- One of a pair that forms the housing of a locking spine joint on a worn frame. The inner faces stand 16 mm apart.
- From the joint's axis, X rearward and Y up, it carries:
  - the joint's 6 mm pin at (0, 0);
  - the pawl's 5 mm pin at (12.8, -13.2);
  - the 5 mm pin of a 15 mm rope pulley at (32.5, 10), which is 15.7 mm wide and carries a 0.6 mm rope;
  - M3 bolts of a travel stop at (11, 19.5), (22, 19.5) and (21.5, 9.5);
  - M4 bolts to the link below at (0, -23.5) and (13, -23.5).
- Worst load on the pair: 34 N m, which puts 2.5 kN on the pawl's pin.
- The rope must not jump off its pulley sideways.
- Worn against clothing, in dust and sweat.
- 30 a year.

All the loads lie in the plate's own plane, so a flat sheet is enough: 2.5 mm 7075-T6, laser-cut, with the three pin holes reamed in a jig so that a pair lines up. Bare 7075 pits in sweat, so the plate is deburred and then anodised.

- Pawl pin: half of 2.5 kN on 5 x 2.5 mm is 100 MPa.
- M4 bolts: 34 N m over their 13 mm spacing is 2.6 kN, and half of that on 4 x 2.5 mm is 130 MPa.

Both are far below the alloy's yield, which leaves room for a jolt.

The outline follows the holes. The front edge is straight, 7 mm ahead of the axis, and leaves 4 mm beside the main pin. A lug of 8.5 mm radius covers the pulley by 1 mm all round, so the two plates keep the rope in. The bolt holes are 3.2 and 4.2 mm, for clearance.

The model, in CadQuery:

```python
"""Side plate."""

import cadquery as cq
from math import asin, atan2, cos, degrees, hypot, radians, sin

M3_CLOSE = 3.2
M4_CLOSE = 4.2
PLATE = 2.5
PIVOT_D = 5  # pins of the pawl and the pulley
SPINE_PIN_D = 6
PAWL_AT = (12.8, -13.2)
PULLEY_AT = (32.5, 10)
HEAD_BOLTS = ((0, -23.5), (13, -23.5))
LIMITER_BOLTS = ((11, 19.5), (22, 19.5), (21.5, 9.5))
PLATE_FRONT, PLATE_REAR, PULLEY_LUG_R = -7, 23.5, 8.5
HEAD_BOTTOM = -28


def polar(r, angle, about=(0, 0)):
    return about[0] + r * cos(radians(angle)), about[1] + r * sin(radians(angle))


def bearing(a, b):
    return degrees(atan2(b[1] - a[1], b[0] - a[0]))


def apart(a, b):
    return hypot(b[0] - a[0], b[1] - a[1])


def heading(a, b):
    """The direction of the straight that runs from one circle (x, y, r) to the next."""
    return bearing(a, b) + degrees(asin((a[2] - b[2]) / apart(a, b)))


# The top of a side plate, from its rear edge round the pulley lug to its front.
rear_corner = (PLATE_REAR + 0.5, 1)
front_corner = (PLATE_FRONT, 20.4)
crown = [
    (*rear_corner, 0),
    (*PULLEY_AT, PULLEY_LUG_R),
    (*LIMITER_BOLTS[1], 4),
    (*LIMITER_BOLTS[0], 4),
    (*front_corner, 0),
]
headings = [heading(a, b) for a, b in zip(crown, crown[1:])]

profile = (
    cq.Workplane("XY")
    .moveTo(PLATE_FRONT, HEAD_BOTTOM)
    .lineTo(PLATE_REAR - 1.5, HEAD_BOTTOM)
    .lineTo(*rear_corner)
)
for (x, y, r), before, after in zip(crown[1:-1], headings, headings[1:]):
    profile = profile.lineTo(*polar(r, before - 90, (x, y))).threePointArc(
        polar(r, (before + after) / 2 - 90, (x, y)),
        polar(r, after - 90, (x, y)),
    )

plate = profile.lineTo(*front_corner).close().extrude(PLATE)

# Rounded corners
plate = plate.edges("|Z").edges("<Y").fillet(1)
for corner, r in ((rear_corner, 1.5), (front_corner, 3)):
    at = (*corner, PLATE / 2)
    plate = plate.edges("|Z").edges(cq.selectors.NearestToPointSelector(at)).fillet(r)

# Holes for the pins and bolts
plate = (
    plate.faces(">Z")
    .workplane(origin=(0, 0, 0))
    .pushPoints([(0, 0)])
    .hole(SPINE_PIN_D)
    .pushPoints([PAWL_AT, PULLEY_AT])
    .hole(PIVOT_D)
    .pushPoints(HEAD_BOLTS)
    .hole(M4_CLOSE)
    .pushPoints(LIMITER_BOLTS)
    .hole(M3_CLOSE)
)

result = plate
```
